A toy quadcopter of about 41 g needs rotors that turn clockwise, seen from above, on two of its four motors. Users replace them by hand. Heights are in mm from the ground.

- Shaft: 0.8 diameter, tip at z 24.7. The motor's housing ends at z 20.
- Lift: 10.3 gf in hover, about 18 gf at 30,000 rpm, from 0.75 mN m at the shaft.
- Neighbouring axes are 70 apart in use. Folded, two stand 14.8 apart, with the blades parallel at 40° to the line between them.
- Overall height of the craft: 32 at most.
- It strikes walls, furniture and fingers.
- 400,000 a year, from moulds that open in a straight line.

Polypropylene bends on impact and springs back, which suits both furniture and fingers. The diameter is 45 mm, since a larger disc needs less power for the same lift.

Two blades fold flat beside a neighbour where three could not. At 40° the folded blades have 14.8 × sin 40° = 9.5 mm between centre lines, so the widest chord is held to 7.9 mm in plan. The pitch is about 22 mm over the outer half. Edges are 0.55 mm thick: some lift is lost, but they don't cut and they fill in the mould.

At 30,000 rpm a blade of 0.1 g, centred 12 mm out, pulls 12 N. Over its root of about 3 mm² that is 4 MPa.

The hub's bore is 0.75 mm, a light press on the shaft, with a countersunk mouth to start it. Its floor seats on the shaft's tip, which sets the hub 0.8 mm above the housing every time.

The other two motors carry this part's mirror image in the same colour. On the wrong motor this one pushes down, and the craft flips at take-off. So a letter A stands on top of both blades, which keeps them in balance: 3 mm high and raised 0.2 mm, 10 mm from the axis. The twin's designer is asked for a B of the same size in the same place. The instructions are to show A on the front left and rear right motors, and B on the other two.

The hub's side widens upward only to z 24. From there it runs parallel to the axis, at 1.9 mm radius, up to the dome. If it widened all the way to z 26.4, above the blades, it would lock the mould's upper half by about 0.12 mm over each trailing edge.

The model, in build123d:

```python
"""Propeller CW."""

import math
from build123d import *

ARM_WALL = 0.9
RIB_DRAFT = 0.6
POD_TOP = 20
SHAFT_OUT = 5.6
MOTOR_TOP = POD_TOP - ARM_WALL
HUB_R, HUB_FOOT_R, HUB_Z, HUB_EQUATOR, HUB_BORE = 1.9, 1.55, 20.8, 26.4, 0.75
HUB_KNEE = 24  # from here up the hub's side is parallel to the axis, to free the mould's upper half over the trailing edges
HUB_SEAT, HUB_WEB = MOTOR_TOP + SHAFT_OUT, 1  # the bore's floor seats on the shaft's end
BLADE = [(1, 1.1, 0.9, 25, 1.2), (3.5, 2.2, 1.25, 24.9, 1.05), (6.5, 2.95, 1.35, 24.9, 0.95), (10, 3.6, 1.25, 24.95, 0.9),
         (14, 3.95, 1, 25.05, 0.9), (17.3, 3.7, 0.75, 25.15, 0.9), (19.7, 3, 0.55, 25.2, 0.9), (21.3, 2.15, 0.38, 25.25, 0.9),
         (22.2, 1.3, 0.22, 25.3, 0.85), (22.6, 0.5, 0.08, 25.3, 0.75)]
BLADE_EDGE, CAMBER = 0.55, 0.04
LETTER_X, LETTER_RISE = 10, 0.2  # an A on each blade; the mirror-image twin is to have a B
LETTER = [(-1.3, -1.5), (-0.75, -1.5), (-0.5, -0.7), (0.5, -0.7), (0.75, -1.5), (1.3, -1.5), (0.35, 1.5), (-0.35, 1.5)]
LETTER_EYE = [(-0.35, -0.2), (0.35, -0.2), (0, 0.85)]


def tan(degrees):
    return math.tan(math.radians(degrees))


def pin(x, y, d, start, end):
    """A round boss or core pin that thins from its root at z = start to d at z = end."""
    way = Plane((x, y, start), z_dir=(0, 0, end - start))
    return Solid.make_cone(d / 2 + abs(end - start) * tan(RIB_DRAFT), d / 2, abs(end - start), way)


def blade_section(radius, half, rise, z, thick, hand):
    """A cambered section across the blade; the leading edge is the high one."""
    lead, trail = Vector(hand * half, z + rise), Vector(-hand * half, z - rise)
    lean = math.hypot(half, rise) / half
    middle, up = Vector(0, z + CAMBER * 2 * half * lean), Vector(0, lean / 2)
    with BuildSketch(Plane.YZ.offset(radius)) as section:
        with BuildLine():
            back = Spline(trail + up * BLADE_EDGE, middle + up * thick, lead + up * BLADE_EDGE)
            face = Spline(lead - up * BLADE_EDGE, middle - up * thick, trail - up * BLADE_EDGE)
            Line(back @ 1, face @ 0)
            Line(face @ 1, back @ 0)
        make_face()
    return section.sketch


hand = -1

with BuildPart() as blade:
    loft([blade_section(*station, hand) for station in BLADE])
    with BuildPart():  # the letter, whose top follows the blade's
        with BuildSketch(Plane.XY.offset(HUB_Z)):
            with Locations((LETTER_X, 0)):
                Polygon(*LETTER, align=None)
                Polygon(*LETTER_EYE, align=None, mode=Mode.SUBTRACT)
        extrude(amount=HUB_EQUATOR + HUB_R - HUB_Z)
        add(blade.part.moved(Location((0, 0, LETTER_RISE))), mode=Mode.INTERSECT)
with BuildPart() as prop:
    with BuildSketch(Plane.XZ):
        with BuildLine():
            dome = CenterArc((0, HUB_EQUATOR), HUB_R, 0, 90)
            Polyline(dome @ 1, (0, HUB_Z), (HUB_FOOT_R, HUB_Z), (HUB_R, HUB_KNEE), dome @ 0)
        make_face()
    revolve(axis=Axis.Z)
    with PolarLocations(0, 2):
        add(blade.part)
    with Locations(Plane((0, 0, HUB_Z), z_dir=(0, 0, -1))):
        CounterSinkHole(HUB_BORE / 2, HUB_BORE / 2 + 0.2, HUB_SEAT - HUB_Z, 60)
    add(pin(0, 0, HUB_BORE - 0.05, HUB_EQUATOR + HUB_R, HUB_SEAT + HUB_WEB), mode=Mode.SUBTRACT)

result = prop.part
```
